This is the forward half of a delivery robot's upper body. It hides the frame and lets the sensors look out. Datum: the robot's upright axis at the floor, y forward.

- It meets the rear half at y = 0. Both follow an upright arc of 2,220 mm radius, 206 mm from the axis at z = 578.
- It ends at z = 332, above a scanner slit, and at z = 900, where the top's spigot enters 4 mm deep at 225 mm radius.
- Two 16 mm ultrasonic heads look forward at x = ±13, z = 746. Their case is screwed on at x = ±30, y = 198.
- A depth camera looks 45° down through a bonded window, 156 × 14 mm, at z = 863.
- Frame points: M4 pillar ends at x = ±210.5, y = 12, z = 788; lugs at x = ±185, y = 88, z = 380, screwed from behind.
- A strip 2 mm thick is taped over each seam and its screws, from y = -24 to 24, with slanting ends between z = 425 and 832.
- It takes luggage knocks and comes in the hotel's colour.
- 2,000 a year.

A half-round skin with bosses behind it, wanted in several colours, suits injection-moulded ABS, painted afterwards. The shell is 3 mm thick and leaves the mould straight forward, since a half body opens toward the seam.

For the camera, a scoop is sunk into the upper front. Its convex brow leans forward and down, so the window sits in a face turned toward the floor. The slot is moulded through.

At both seams the inner 1.4 mm of the wall runs on by 2.8 mm as a tongue, which lines up the other half. Flat pads behind the seams lie on the pillar ends and take countersunk M4 screws. Four cored bosses take thread-forming screws: two for the lugs, two for the ultrasonic case.

The plastic enters where an ultrasonic head goes. Drilling the 16.5 mm hole there removes the sprue mark. The other head's hole is drilled too, and so are the pads' two countersunk holes: they run sideways, across the mould's draw, and would otherwise need slides.

The model, in CadQuery:

```python
"""Sensor shell."""

import math
import cadquery as cq

WALL = 3
RING_TOP = 283
SLIT_TOP = 332
WAIST_R, WAIST_Z, FLANK_R = 206, 578, 2220
RIM_Z = 900
SCOOP_TOP, SCOOP_TIP, SCOOP_CHIN, SCOOP_R, BROW_TILT = (227, 882), (189, 841), (217, 790), 300, 18
SLOT_SIZE, SLOT_Z = (156, 14), 863
SONAR_HOLE = 16.5
SONAR_PITCH = 26
SONAR_Z = 746


def pair(x, *rest):
    return [(x, *rest), (-x, *rest)]


def tan(degrees):
    return math.tan(math.radians(degrees))


def body_radius(z):
    return WAIST_R + FLANK_R - math.sqrt(FLANK_R**2 - (z - WAIST_Z) ** 2)


SHEET = 3
THIN = 2
COUNTERSINK = {3: 6.8, 4: 9.2}  # ISO 10642
CLEAR = {3: 3.4, 4: 4.5, 5: 5.5, 6: 6.6}  # ISO 273 medium
BOSS_D = 7
PILOT_D = 2.8
PILLAR_D = 16
POST = 20
POST_Y = 75
LUG_X, LUG_Z, STAY, STAY_PAD_X, STAY_HEAD_X = 185, 380, (12, 788), 210.5, 215
SONAR_Y, SONAR_SCREW_X = 198, 30
FRONT = (0, 1, 0)


def flank_points(inset, low, high):
    """Three points on the waisted body's flank, from low to high."""
    return [(body_radius(z) - inset, z) for z in (low, (low + high) / 2, high)]


def body(inset, low=RING_TOP - 5, high=RIM_Z + 5):
    """The forward half of the waisted body."""
    start, middle, end = flank_points(inset, low, high)
    return (
        cq.Workplane("XZ")
        .moveTo(*start)
        .threePointArc(middle, end)
        .lineTo(0, high)
        .lineTo(0, low)
        .close()
        .revolve(180, (0, 0), (0, 1))
    )


def bosses(tips, within, room, pilot=PILOT_D, outer=BOSS_D, length=40, cored=18):
    """Drafted screw bosses from their tips into a wall, cored down to the room's surface."""
    part = cq.Workplane("XY")
    for tip in tips:
        origin, direction = cq.Vector(*tip), cq.Vector(*FRONT)
        pin = cq.Solid.makeCone(pilot / 2, pilot / 2 - cored * tan(0.55), cored, origin, direction)
        boss = cq.Solid.makeCone(outer / 2, outer / 2 + length * tan(0.75), length, origin, direction)
        pin = cq.Workplane(obj=pin).intersect(room)
        part = part.add(cq.Workplane(obj=boss).intersect(within).cut(pin))
    return part.vals()


def seam_lap(inset, low, depth):
    """The inner part of the wall at one seam, carried on toward the rear half."""
    a, b, c = flank_points(inset, low, RIM_Z)
    d, e, f = flank_points(WALL, low, RIM_Z)
    return (
        cq.Workplane("XZ")
        .moveTo(*a)
        .threePointArc(b, c)
        .lineTo(*f)
        .threePointArc(e, d)
        .close()
        .extrude(depth)
    )


def brow(inset):
    """The scoop's convex face, which looks forward and down."""
    return (
        cq.Workplane("XY")
        .cylinder(400, SCOOP_R - inset)
        .translate((0, -SCOOP_R, 0))
        .rotate((0, 0, 0), (1, 0, 0), -BROW_TILT)
        .translate((0, *SCOOP_TOP))
    )


def sensor_form(inset):
    tip, chin = cq.Vector(*SCOOP_TIP), cq.Vector(*SCOOP_CHIN)
    high, low = tip + (tip - chin) * 1.5, chin + (chin - tip) * 0.5
    scoop = (
        cq.Workplane("YZ")
        .polyline([(high.x, high.y), (low.x, low.y), (260, low.y), (260, high.y)])
        .close()
    )
    if inset:
        scoop = scoop.offset2D(inset, "intersection")
    scoop = scoop.extrude(150, both=True).cut(brow(inset))
    form = body(inset) if inset else body(0, SLIT_TOP, RIM_Z)
    return form.cut(scoop)


def stay_pads():
    """Flat pads inside the shell at both seams, which lie on the pillar ends."""
    return (
        cq.Workplane("XY", origin=(0, 26, STAY[1]))
        .pushPoints(pair(STAY_PAD_X + 5, 0))
        .box(10, 45, PILLAR_D)
        .intersect(body(WALL / 2))
    )


def stay_hole(side):
    """A countersunk hole through a pad, which the side strips cover."""
    r, head = CLEAR[4] / 2, COUNTERSINK[4] / 2
    hole = (
        cq.Workplane("XZ")
        .polyline([(0, -2 * WALL), (r, -2 * WALL), (r, r - head), (head + THIN, THIN), (0, THIN)])
        .close()
        .revolve(360, (0, 0), (0, 1))
        .val()
        .transformGeometry(cq.Matrix())
    )
    place = cq.Plane(origin=(side * STAY_HEAD_X, *STAY), normal=(side, 0, 0))
    return cq.Workplane(obj=hole.moved(cq.Location(place)))


def sensor_shell_moulding():
    slot = cq.Workplane("XZ", origin=(0, 240, SLOT_Z)).slot2D(*SLOT_SIZE).extrude(50)
    part = sensor_form(0).cut(sensor_form(WALL)).cut(slot)
    tongue = seam_lap(1.6, SLIT_TOP, 2.8)
    part = part.union(tongue).union(tongue.mirror("YZ"))
    part = part.union(stay_pads())
    tips = pair(LUG_X, POST_Y + POST / 2 + SHEET, LUG_Z) + pair(SONAR_SCREW_X, SONAR_Y, SONAR_Z)
    for boss in bosses(tips, body(WALL / 2), body(WALL)):
        part = part.union(cq.Workplane(obj=boss))
    return part


sonar_holes = (
    cq.Workplane("XZ", origin=(0, SONAR_Y, SONAR_Z))
    .pushPoints(pair(SONAR_PITCH / 2, 0))
    .circle(SONAR_HOLE / 2)
    .extrude(-20)
)

result = sensor_shell_moulding().cut(stay_hole(1)).cut(stay_hole(-1)).cut(sonar_holes)
```
